The lid of a mine robot's body, which also carries its upper equipment: 20 kg in all. Wet, muddy use; 5 a year; lifted off by hand.

Datum: body centre, x to the rear, y to the right.
- M6 studs at (±206, ±140), the right rear one at (216, 140)
- Foam seal under the edge, 496 x 318 mm
- Scanner stand: M6 at x = -186 and -144, y = ±60
- Sensor stand: four M6 posts on an 80 mm circle round (50, 0), at 45°; a lead with its plug passes through the middle
- Radio box: M5 at x = -99 and 81, y = -141.5 and -113.5
- Cable glands: M12 at (-52, ±13), M20 at (-21, -132.5), all with 1.5 mm pitch
- Aerial: M16 x 1.5 at (225, 60)

A guard plate stands at y = -165. The tyres begin 177 mm from the centre.

With so many holes in one flat plate, laser cutting is the natural process. I take 5052, 4 mm thick, powder-coated, with both edges broken because people lift it by them.

The outline is 508 x 330 mm with 25 mm corners. It covers the foam by 6 mm all round and ends at the guard's inner face.

Held at the studs alone, 412 mm apart, 200 N spread across the middle gives 20 600 N mm. Across the section through the 30 mm lead hole, 300 mm of width is left, so the stress stays below 26 MPa. The sag is about 2.4 mm, less with the foam's help. I accept that to keep the lid light.

The stud holes are 8 mm, so the loaded deck drops on easily. Gland and aerial holes are tapped in the plate: 4 mm gives 2.7 turns at 1.5 mm pitch, and no nut is needed below.

The part in CadQuery (millimetres):

```python
"""Deck. The lid of the chassis; all upper equipment stands on it."""

import math
import cadquery as cq

CLEAR = {2.5: 2.9, 3: 3.4, 4: 4.5, 5: 5.5, 6: 6.6, 8: 9}  # clearance holes, ISO 273
HULL_Y = 165
DECK = (508, 330)
DECK_T = 4
DECK_R = 25
KNOBS = (412, 280)
KNOB_SHIFT = 10  # of the right rear one, so that the deck fits one way round only
BOX = (266, 75, 88)
BOX_X = -9
BOX_Y = -HULL_Y + BOX[1] / 2
BOX_FEET = (180, 28)
BOX_GLAND = (-12, -5)
AERIAL_AT = (225, 60)
DECK_GLANDS, STAND_HOLE = [(-52, -13), (-52, 13)], 30
SCANNER_AT = (-237, 0, 305)
SCANNER_SCREW_X, SCANNER_SCREW_Z = 62, (47, 120)
PIVOT = (SCANNER_AT[0] + SCANNER_SCREW_X, SCANNER_AT[2] + SCANNER_SCREW_Z[0])
STAND_SCREWS = [(x, y) for x in (-11, 31) for y in (-60, 60)]
PAN_X = 50
POST_PCD = 80


def polar(radius, degrees):
    return radius * math.cos(math.radians(degrees)), radius * math.sin(math.radians(degrees))


def circle_of(count, diameter, start=0):
    return [polar(diameter / 2, start + 360 * k / count) for k in range(count)]


def corners_of(width, height):
    return [(x * width / 2, y * height / 2) for y in (-1, 1) for x in (-1, 1)]


KNOB_PLACES = [(x + KNOB_SHIFT * (x > 0 and y > 0), y) for x, y in corners_of(*KNOBS)]


def post_places():
    return [(PAN_X + x, y) for x, y in circle_of(4, POST_PCD, 45)]


def box_feet():
    return [(BOX_X + x, BOX_Y + y) for x, y in corners_of(*BOX_FEET)]


def stand_feet():
    return [(PIVOT[0] + x, y) for x, y in STAND_SCREWS]


result = (
    cq.Workplane("XY")
    .rect(*DECK)
    .extrude(DECK_T)
    .edges("|Z")
    .fillet(DECK_R)
    .faces(">Z")
    .workplane(origin=(0, 0, DECK_T))
    .pushPoints(KNOB_PLACES)
    .hole(8)
    .pushPoints(post_places() + stand_feet())
    .hole(CLEAR[6])
    .pushPoints(box_feet())
    .hole(CLEAR[5])
    .pushPoints(DECK_GLANDS)
    .hole(12)
    .pushPoints([AERIAL_AT])
    .hole(16)
    .pushPoints([(BOX_X + BOX_GLAND[0], BOX_Y + BOX_GLAND[1])])
    .hole(20)
    .pushPoints([(PAN_X, 0)])
    .hole(STAND_HOLE)
)
```
